This pulley drives a moulder's cutter spindle by flat belt. Lengths run from the outer face of the spindle's tail bearing.

- Motor: 2,870 or 2,890 rpm, with a crowned Ø131 mm pulley that keeps the belt in line. Belt: 30 mm wide, 2 mm thick. Spindle speed: 6,000 rpm ±3%.
- The spindle moves ±10 mm along its axis for setting, while the belt stays where it is.
- Shaft: Ø30 mm up to 58 mm, with an 8 × 7 × 40 mm key; then M25 × 1.5 to its end at 74 mm. A round nut, Ø38 × 10.5 mm, goes on the thread.
- The bearing's inner ring, bore 35 mm, must be clamped through the pulley.
- A fixed cap with a Ø42.6 mm bore surrounds the shaft up to 12 mm. A groove in that bore, 3 mm wide, holds grease.
- Torque up to 14 N m at starting. Fine dust is everywhere.
- 1,440 a year, four to a machine.

Speed sets the diameter: with the belt's thickness counted, Ø62 mm gives 2,870 × 133/64 = 5,964 rpm, or 6,006 rpm with the faster motor.

Axial setting sets the length. The belt needs 30 + 20 = 50 mm, and the rim is 58 mm long, 4 mm spare at each end. It is plain, not crowned, so the spindle can shift under the belt; the motor pulley does the steering.

A Ø42 mm nose, 16 mm long, passes through the cap and presses on the bearing's inner ring. Its 0.3 mm gap to the cap, with the grease in the cap's groove, keeps dust out, and the rim starts 4 mm clear of the cap. The nut sits in a recess, Ø50 × 14 mm, so it adds no length, and 6 mm of rim remains round it.

The key carries 14 N m/15 mm = 930 N on 3 × 32 mm, about 10 MPa, easy for C45. Rim and bore are turned in one chucking so that they run true, and the pulley is balanced for 6,000 rpm.

CAD program (FreeCAD, mm):

```python
"""Spindle pulley. Long enough for the spindle to be set along its axis under the belt.

z = 0 is the outer face of the tail bearing; the pulley runs from there toward -z.
"""

import FreeCAD as App
import Part
from FreeCAD import Vector

UP = Vector(0, 0, 1)
KEY = {14: (5, 5, 3, 2.3), **dict.fromkeys((18, 20), (6, 6, 3.5, 2.8)), **dict.fromkeys((24, 25, 28, 30), (8, 7, 4, 3.3))}  # DIN 6885: width, height, depth in shaft, in hub

TAIL_NECK = 42
PULLEY_D = 62
PULLEY_SEAT = 30
PULLEY_NOSE = 16
PULLEY_L = 74
PULLEY_RECESS = 14


def spun(points):
    """A profile of (r, z) turned about z."""
    corners = [Vector(r, 0, z) for r, z in points]
    profile = Part.Face(Part.makePolygon(corners + corners[:1]))
    return profile.revolve(Vector(0, 0, 0), UP, 360)


def keyway(d, span):
    width, depth = KEY[d][0], KEY[d][3]
    return Part.makeBox(d / 2 + depth, width, span[1] - span[0], Vector(0, -width / 2, span[0]))


lead = 0.5
mouth = 0.5
pulley = spun([
    (PULLEY_SEAT / 2, -PULLEY_L),
    (PULLEY_D / 2 - lead, -PULLEY_L),
    (PULLEY_D / 2, lead - PULLEY_L),
    (PULLEY_D / 2, -PULLEY_NOSE),
    (TAIL_NECK / 2, -PULLEY_NOSE),
    (TAIL_NECK / 2, -lead),
    (TAIL_NECK / 2 - lead, 0),
    (PULLEY_SEAT / 2 + mouth, 0),
    (PULLEY_SEAT / 2, -mouth),
])
pulley = pulley.cut(Part.makeCylinder(50 / 2, PULLEY_RECESS, Vector(0, 0, -PULLEY_L)))
pulley = pulley.cut(keyway(PULLEY_SEAT, (-PULLEY_L, 0)))

result = pulley.removeSplitter()
Part.show(result)
```
